Twelve of these pieces hold together the bench frame of a laboratory robot, at the places where two 25 mm square slotted profiles meet at a right angle.

- Take the inside corner between the two profile faces as datum. In each face an M5 slot nut lies on the slot's centre line, 15 mm from the corner.
- The slots are 7.8 mm deep, and the nut's far side is 6.2 mm below the face.
- The frame's stock screw is an M5 × 10 button head, 9.5 mm across.
- The piece must stay within the 25 mm width of the faces.
- The worst joint is the foot of a post with a small table: 0.18 N m, shared by two pieces.
- 24 are needed a year, for dry indoor use.

The stock screw settles the thickness. Through a 3 mm leg, an M5 × 10 reaches 7 mm into the slot. It fills the nut's thread and stops 0.8 mm above the slot's floor. With a 2 mm leg it would reach 8 mm and jam on the floor before clamping.

So I saw 20 mm lengths from 25 × 25 × 3 mm 6063-T6 angle and drill one 5.5 mm hole in each leg, 15 mm from the corner. The screw head clears the other leg by 7 mm, and 10 mm of leg remains beyond the hole's centre.

Strength is no issue. Even if one piece took the whole 0.18 N m over 27.5 mm, the pull would be 6.5 N. At 12 mm from the root that bends the leg with about 2.6 MPa.

CAD program (OpenSCAD, mm):

```openscad
// Corner angle.

$fn = 96;

angle_leg = 25;
angle_t = 3;
angle_w = 20;
angle_hole = 15;
hole_d = 5.5;  // M5 clearance

eps = 0.01;

// A hole along z, through a leg that stands on z = 0.
module plain_hole(d, depth) {
    translate([0, 0, -eps])
        cylinder(d = d, h = depth + 2 * eps);
}

difference() {
    linear_extrude(angle_w, center = true)
        union() {
            square([angle_leg, angle_t]);
            square([angle_t, angle_leg]);
        }

    translate([angle_hole, 0, 0])
        rotate([-90, 0, 0])
            plain_hole(hole_d, angle_t);

    translate([0, angle_hole, 0])
        rotate([0, 90, 0])
            plain_hole(hole_d, angle_t);
}
```
